This is the first reduction in a robot's wheel drive: it takes the motor's speed down and passes it on to the next gear, turning at about 1,170 rpm on a fixed 2 mm steel pin. The motor's acetal pinion has 12 teeth of module 0.5, shifted by +0.3, at a centre distance of 15.6 mm; the next wheel, also acetal, has 48 teeth of module 0.6, shifted by -0.3, at 18.1 mm, and the step to it must be 4 to 1. From the seat on the case, the pinion's teeth span -0.1 to 3.3 mm, the next wheel's 3.4 to 6.4 mm, and the cover's post stands at 7.0 mm. A stalled wheel puts 39 mN·m on the part. It runs in grease, and 600,000 are needed a year.

The centre distances fix the teeth. At module 0.5, 15.5 mm needs 62 teeth in all, so 50 face the motor's 12; towards the next wheel, 48/4 gives 12. The extra 0.1 mm is running room. The small pinion is shifted out by 0.3, which saves its 12 teeth from undercut, and the wheel is shifted in to suit its mate.

Both mates are acetal, so this gear is PA6: unlike plastics wear less on each other. Wheel and pinion are one moulding, so no joint carries the torque. A stall puts 39/3.6 = 11 N on the pinion; over 3 mm of width, with a tooth factor of 0.3, that is 20 MPa.

The wheel is 3 mm wide and the whole part 6.7 mm long, which leaves 0.3 mm of end play. A ring 1.2 mm deep is cored out of the wheel's face to even the wall, so it shrinks more evenly. The bore is 2.08 mm, for free running on the pin.

The part in FreeCAD (millimetres):

```python
"""First cluster."""

import math
import FreeCAD as App
import Part
from FreeCAD import Vector

FIRST = ((0.5, 50), (0.6, 12))
SHIFT = 0.3
BACKLASH = 0.1
GEAR_PIN = 2


def polar(r, angle):
    return Vector(r * math.cos(math.radians(angle)), r * math.sin(math.radians(angle)), 0)


def bore(d, end, lead=0.3):
    """A pin hole with a lead-in chamfer at its mouth."""
    mouth = Part.makeCone(d / 2 + lead, d / 2, lead)
    return mouth.fuse(Part.makeCylinder(d / 2, end - lead, Vector(0, 0, lead)))


def shift_of(gear):
    return SHIFT if gear[1] < 17 else -SHIFT


def tip_r(gear):
    return gear[0] * (gear[1] / 2 + 1 + shift_of(gear))


def teeth(gear, z0, z1):
    """Involute spur teeth of 20 degrees, the first on +x."""
    m, count = gear
    pressure = math.radians(20)
    base, root, tip = m * count / 2 * math.cos(pressure), tip_r(gear) - 2.25 * m, tip_r(gear)

    def involute(a):
        return math.tan(a) - a

    def half(r):
        return math.degrees((math.pi / 2 + 2 * shift_of(gear) * math.tan(pressure) - BACKLASH / 2) / count
                            + involute(pressure) - involute(math.acos(min(1, base / r))))

    start, edges = max(base, root), []
    flank = (start, (start + tip) / 2, tip)
    for k in range(count):
        a, b = 360 * k / count, 360 * (k + 1) / count
        edges.append(Part.Arc(*[polar(r, a - half(r)) for r in flank]).toShape())
        edges.append(Part.LineSegment(polar(tip, a - half(tip)), polar(tip, a + half(tip))).toShape())
        edges.append(Part.Arc(*[polar(r, a + half(r)) for r in flank[::-1]]).toShape())
        gap = [polar(start, a + half(start)), polar(root, (a + b) / 2), polar(start, b - half(start))]
        if start > root:
            edges.append(Part.Arc(*gap).toShape())
        else:
            edges.append(Part.LineSegment(gap[0], gap[2]).toShape())
    solid = Part.Face(Part.Wire(edges)).extrude(Vector(0, 0, z1 - z0))
    return solid.translated(Vector(0, 0, z0))


def cluster(gears, width):
    """A wheel and a pinion in one, which runs on a steel pin"""
    gear = teeth(gears[0], 0, 3).fuse(teeth(gears[1], 3, width))
    recess = Part.makeCone(tip_r(gears[0]) - 3, tip_r(gears[0]) - 3.4, 1.2).cut(Part.makeCone(4.2, 4.6, 1.2))
    return gear.cut(recess).cut(bore(GEAR_PIN + 0.08, width, 0.2))


result = cluster(FIRST, 6.7)
Part.show(result)
```
